Ring round the start button of a window cleaning robot. Heights are from the top of the switch board, on the button's axis.

- Cover: an 18.2 mm hole. Its underside round the hole is a flat seat at 5.9, its outer face lies at about 9.2.
- Switch board: screwed up under the cover after this part is in; flat and free round the switch out to radius 11.
- Button: 11.4 across, top at 12.2. A flange 14 across has its upper face at 7.9 when the button is released. The button may rise 0.3 more and must never come out.
- It must guide the button and bear a hard thumb on its rim.
- Splashes, 0 to 40 °C; 50,000 a year.

Cover and board already close on each other, so the ring needs no fastener. A flange 21 across lies under the cover's seat, 1.4 mm beyond the hole, and a skirt stands on the board. Once the board is screwed up, the ring can move neither way, and a thumb on the rim presses through the skirt onto the board.

Inside, a step at 8.2 catches the button's flange after its 0.3 mm of rise, with about 1 mm of overlap. Above the step the bore leaves 0.25 mm round the button and guides it; below, the room is 15.2 across for the flange. Outside, a cone starts at about the level of the cover's face and narrows to 13.6 at the top.

It is moulded in black ABS. The bore widens downward at each step, so one plain core forms it, and the mould parts under the flange, where line and gate are hidden.

CAD program (FreeCAD, mm):

```python
"""Bezel. z counts from the window glass; the top of the switch board lies at z = 59.3."""

import FreeCAD as App
import Part
from FreeCAD import Vector

BUTTON_D = 11.4
BEZEL_D, BEZEL_TOP_D, BEZEL_FOOT_Z, BEZEL_TOP_Z = 18, 13.6, 68.4, 70.4
BEZEL_SEAT_Z = 65.2
BEZEL_FLANGE = 1.5
BUTTON_STOP_Z = 67.5
BUTTON_FLANGE = 1.3
BOARD_T = 1.6
SMALL_BOARD_Z = 57.7  # underside of the switch board
SMALL_BOARD_TOP_Z = SMALL_BOARD_Z + BOARD_T


def turned(*points):
    """A solid of revolution about z through (radius, height) points."""
    corners = [Vector(radius, 0, z) for radius, z in points]
    profile = Part.Face(Part.makePolygon(corners + corners[:1]))
    return profile.revolve(Vector(0, 0, 0), Vector(0, 0, 1), 360)


r, bore, room, under = BEZEL_D / 2, BUTTON_D / 2 + 0.25, BUTTON_D / 2 + BUTTON_FLANGE + 0.6, BEZEL_SEAT_Z - BEZEL_FLANGE
# its flange and skirt are trapped between cover and switch board
bezel = turned((room + 0.15, SMALL_BOARD_TOP_Z), (r, SMALL_BOARD_TOP_Z), (r + 0.1, under), (r + BEZEL_FLANGE, under), (r + BEZEL_FLANGE - 0.03, BEZEL_SEAT_Z),
               (r + 0.05, BEZEL_SEAT_Z), (r, BEZEL_FOOT_Z), (BEZEL_TOP_D / 2, BEZEL_TOP_Z), (bore, BEZEL_TOP_Z), (bore + 0.04, BUTTON_STOP_Z), (room, BUTTON_STOP_Z))

result = bezel
Part.show(result)
```
